This upright frame joins the drive, wing hinges and two body rods of a 1 g flapping aircraft. Positions are sideways and up from the crank axle, in one plane.

- Axle bush: 1.17 mm seat at (0, 0), with a 2.0 mm flange behind
- Two hinge bushes: 1.17 mm seats at (±8.6, 15.4), with 2.0 mm flanges behind
- Motor: 3.2 mm can at (0, 9.965), adjustable 0.05 mm up and down before bonding
- Upper rod: 0.5 mm at (0, 11.865), square to the frame
- Lower rod: 0.5 mm at (0, −8.8), rising aft at 21°
- Each hinge: ±0.38 N vertically, up to 4.9 mm ahead of the frame's middle plane
- Axle: ±0.55 N, 5.5 mm ahead of the same plane
- About 35 load cycles a second, indoors
- Gear mesh between axle and motor tolerates only about 0.05 mm of movement each way
- Mass: at most 0.07 g
- 20 a year

The hinge loads sit well ahead of the frame, so they twist it as well as bend it. That calls for a stiff metal: 7075 aluminium, milled from sheet. The plate is 0.5 mm thick with arms 0.7 mm wide, which twist about 2° at the full hinge load.

The gear mesh needs a stiffer stem. A spine 0.5 mm wide stands 0.5 mm off the rear face. With the strip of plate in front of it, it has 0.5 × 1.0³/12 = 0.042 mm⁴, against 0.017 for the flat stem. It ends in a boss at the axle and a saddle under the motor. The stem beside it is pocketed to 0.15 mm for lightness, which costs little stiffness: at mid-length, where the stem is 1.6 mm wide, the whole section keeps 0.064 mm⁴, against 0.069 at full thickness.

The motor bore is 3.3 mm, which gives the mesh adjustment. The lower rod crosses the plate at a slope and needs a hole 0.73 mm high; it gets 0.8 mm. All the holes are cut in one set-up, so the axle, motor and hinge centres do not depend on reclamping.

The model, in build123d:

```python
"""Nose frame. Post and hinge yoke in one; the origin is the gear axle."""

import math
from build123d import *

NOSE_T = 0.5
BLEND = 0.6  # inside corners of the outlines
EYE_D = 2.0  # the hinge eyes, and the spine's round ends
PLAY = 0.05  # the upper rod's glued seat
PIN_D = 0.5
PIN_HOLE = PIN_D + PLAY
BUSH_HOLE, BOSS_D = 1.2, 2.2
ROD_D = 0.5
KEEL_DROP = 8.8
HINGE_Y, HINGE_RISE = 8.6, 15.4
CROTCH_RISE, ARM_W = 13.0, 0.7
RING_D = 4.2
FOOT_D, KEEL_HOLE = 1.4, 0.8  # the foot closes round the lower rod
STEM_TOP_W, STEM_W, LEG_W, NECK_W = 2.0, 1.3, 0.8, 0.9
SPINE_W, SPINE_H = 0.5, 0.5
WEB_T, POCKET_W, POCKET_FROM, POCKET_TO = 0.15, 1.0, 1.5, 6.9  # beside the spine the stem is pocketed from behind, for lightness
MODULE = 0.3
MESH_PLAY = 0.02
GEAR_TEETH = 60
GEAR_SHIFT = -0.3
PINION_TEETH = 6
PINION_SHIFT = 0.45
MESH = MODULE * ((GEAR_TEETH + PINION_TEETH) / 2 + GEAR_SHIFT + PINION_SHIFT) + MESH_PLAY
MOTOR_D = 3.2
MESH_SETTING = 0.05  # the motor shifts so far each way in its ring, to set the mesh before it is bonded
TOP_RISE = MESH + MOTOR_D / 2 + MESH_SETTING + ROD_D / 2


def heading(v):
    return math.degrees(math.atan2(v.Y, v.X))


def bar(a, b, width):
    """The sketch of a round-ended bar from a to b."""
    a, b = Vector(a), Vector(b)
    with BuildSketch() as sketch:
        with Locations((a + b) / 2):
            SlotCenterToCenter((b - a).length, width, rotation=heading(b - a))
    return sketch.sketch


def blended(sketch):
    """The outline with a radius in every inside corner."""
    return Face(sketch.face().outer_wire().offset_2d(BLEND).offset_2d(-BLEND))


NOSE_HOLES = [((0, 0), BUSH_HOLE), ((-HINGE_Y, HINGE_RISE), BUSH_HOLE), ((HINGE_Y, HINGE_RISE), BUSH_HOLE),
              ((0, TOP_RISE), PIN_HOLE), ((0, -KEEL_DROP), KEEL_HOLE), ((0, MESH), MOTOR_D + 2 * MESH_SETTING)]


def nose_outline():
    with BuildSketch() as sketch:
        Circle(BOSS_D / 2)
        Polygon((-STEM_W / 2, 0), (STEM_W / 2, 0), (STEM_TOP_W / 2, MESH), (-STEM_TOP_W / 2, MESH), align=None)
        add(bar((0, 0), (0, -KEEL_DROP), LEG_W))
        add(bar((0, MESH), (0, CROTCH_RISE - NECK_W / 2), NECK_W))
        with Locations((0, MESH)):
            Circle(RING_D / 2)
        with Locations((0, -KEEL_DROP)):
            Circle(FOOT_D / 2)
        for side in (-1, 1):
            add(bar((0, CROTCH_RISE), (side * HINGE_Y, HINGE_RISE), ARM_W))
            with Locations((side * HINGE_Y, HINGE_RISE)):
                Circle(EYE_D / 2)
    return blended(sketch.sketch)


SPINE_TOP = (0, MESH - MOTOR_D / 2)
STEM_POCKETS = [[(side * (SPINE_W + POCKET_W) / 2, rise) for rise in (POCKET_FROM, POCKET_TO)] for side in (-1, 1)]


def spine_outline():
    """It ends in a boss for the axle bush and, once the ring is bored, a saddle for the motor."""
    with BuildSketch() as sketch:
        add(bar((0, 0), SPINE_TOP, SPINE_W))
        with Locations((0, 0), SPINE_TOP):
            Circle(EYE_D / 2)
    return blended(sketch.sketch)


with BuildPart() as part:
    extrude(nose_outline(), NOSE_T, dir=(0, 0, 1))
    extrude(Pos(0, 0, NOSE_T) * spine_outline(), SPINE_H, dir=(0, 0, 1))
    for ends in STEM_POCKETS:
        extrude(Pos(0, 0, WEB_T) * bar(*ends, POCKET_W), NOSE_T - WEB_T, mode=Mode.SUBTRACT)
    for centre, d in NOSE_HOLES:
        with Locations(centre):
            Hole(d / 2)

result = part.part
```
